- Push-pull tube between the ball nut of an ankle drive and the rod eye on the foot's crank. It also picks up a spring sleeve on the way.
- Datum: the crank pin; heights go up along the tube.
- Rod eye: M15 x 1 thread from 13 to 21, shoulder at 11.
- Ball nut: M18 x 1 nose 8 mm long, shoulder seated at 143.
- The 12 mm screw's free end comes down inside to 55.
- Sleeve around the tube: 23.2 mm bore, with a lip of 21.6 mm bore at its lower end. The tube must catch the lip's upper face at 139 and otherwise slide free through the sleeve.
- Load: 1220 N from the nut and 1140 N from the sleeve, 2360 N together at the eye.
- Yearly need: 5.

The screw has to run inside, so this is a tube: 20 mm outside with a 14 mm bore, which leaves 1 mm round the 12 mm screw. I turn it from 7075-T6 and thread it from each end.

At the top an M18 thread in a 20 mm tube would leave 1 mm of wall, so the head grows to 21.4 mm. That also guides the sleeve's lip with 0.1 mm of room, and a short cone leads the lip on. Above it a 23 mm collar, 4 mm high, catches the lip on a ring of 49 mm²: 1140 / 49 = 23 MPa.

Three rows of four slots, 7 mm wide, take out weight. About 74 mm² of wall remains beside them, which sees 2360 / 74 = 32 MPa.

The model, in build123d:

```python
"""Coupler. Tube from the ankle's ball nut to the rod eye; the screw's free end runs inside it."""

import math
from build123d import *

FINE = 1  # pitch of the large threads in the drives
LEAD_IN = 0.3
NUT_THREAD = 18
NUT_NOSE = 8
COUPLER_Z, COUPLER_D, COUPLER_HEAD, COUPLER_COLLAR = (11, 143), 20, (21.4, 15), (23, 4)  # measured up from the crank pin
COUPLER_SLOTS, COUPLER_SLOT_W = [(24, 48), (58, 94), (104, 126)], 7
EYE_SHANK = 10
EYE_THREAD = 15
NUT_CORE, TUBE_BORE, NUT_THREAD_END = NUT_THREAD - FINE, EYE_THREAD - FINE, COUPLER_Z[1] - NUT_NOSE - 2
COUPLER = ([(COUPLER_COLLAR[0], COUPLER_Z[1], LEAD_IN), (COUPLER_COLLAR[0], COUPLER_Z[1] - COUPLER_COLLAR[1]), (COUPLER_HEAD[0], COUPLER_Z[1] - COUPLER_COLLAR[1]),
            (COUPLER_HEAD[0], COUPLER_Z[1] - COUPLER_HEAD[1] + 2), (COUPLER_D, COUPLER_Z[1] - COUPLER_HEAD[1]), (COUPLER_D, COUPLER_Z[0], LEAD_IN)],
           [(NUT_THREAD, COUPLER_Z[1]), (NUT_THREAD, NUT_THREAD_END), (NUT_CORE, NUT_THREAD_END), (NUT_CORE, NUT_THREAD_END - 2), (TUBE_BORE, NUT_THREAD_END - 2),
            (TUBE_BORE, COUPLER_Z[0] + EYE_SHANK + 2), (EYE_THREAD, COUPLER_Z[0] + EYE_SHANK + 2), (EYE_THREAD, COUPLER_Z[0])])
Z = Vector(0, 0, 1)
CUT = Mode.SUBTRACT


def outline(plane, corners, circles=(), blends=(), inset=0):
    """A sketch of a polygon and circles (a, b, r), with its corners and the blends (a, b, r) rounded."""
    with BuildSketch(plane) as sketch:
        if corners:
            Polygon(*[c[:2] for c in corners], align=None)
        for a, b, r in circles:
            with Locations((a, b)):
                Circle(r)
        for a, b, r in [*(c for c in corners if len(c) > 2), *blends]:
            fillet(sketch.vertices().sort_by_distance((a, b, 0))[0], r)
        if inset:
            offset(amount=-inset)
    return sketch.sketch


def chamfered(points, z0, z1, inner):
    """One side of a turned section with its chamfers worked in."""
    ring = [(100 if inner else 0, z0), *points, (100 if inner else 0, z1)]
    out = []
    for before, here, after in zip(ring, ring[1:], ring[2:]):
        for other in (before, after) if len(here) > 2 else ():
            run = math.hypot((other[0] - here[0]) / 2, other[1] - here[1])
            out.append((here[0] + (other[0] - here[0]) * here[2] / run, here[1] + (other[1] - here[1]) * here[2] / run))
        out += [] if len(here) > 2 else [here]
    return out


def sides(section):
    top, bottom = section[0][0][1], section[0][-1][1]
    return chamfered(section[0], top, bottom, False), chamfered(section[1], top, bottom, True) or [(0, top), (0, bottom)]


def turn(section, mode=Mode.ADD):
    """Revolves a turned section about z."""
    outside, inside = sides(section)
    revolve(outline(Plane.XZ, [(d / 2, z) for d, z in outside + inside[::-1]]), Axis.Z, mode=mode)


def slot(angle, z0, z1, width, r0, r1):
    """A slot through a tube's wall."""
    way = Vector(math.cos(math.radians(angle)), math.sin(math.radians(angle)), 0)
    with BuildSketch(Plane(way * r0 + Z * (z0 + z1) / 2, x_dir=Z, z_dir=way)) as sketch:
        SlotOverall(z1 - z0, width)
    extrude(sketch.sketch, r1 - r0, mode=CUT)


with BuildPart() as part:
    turn(COUPLER)
    for angle in range(0, 360, 90):
        for z0, z1 in COUPLER_SLOTS:
            slot(angle, z0, z1, COUPLER_SLOT_W, 4, COUPLER_D)

result = part.part
```
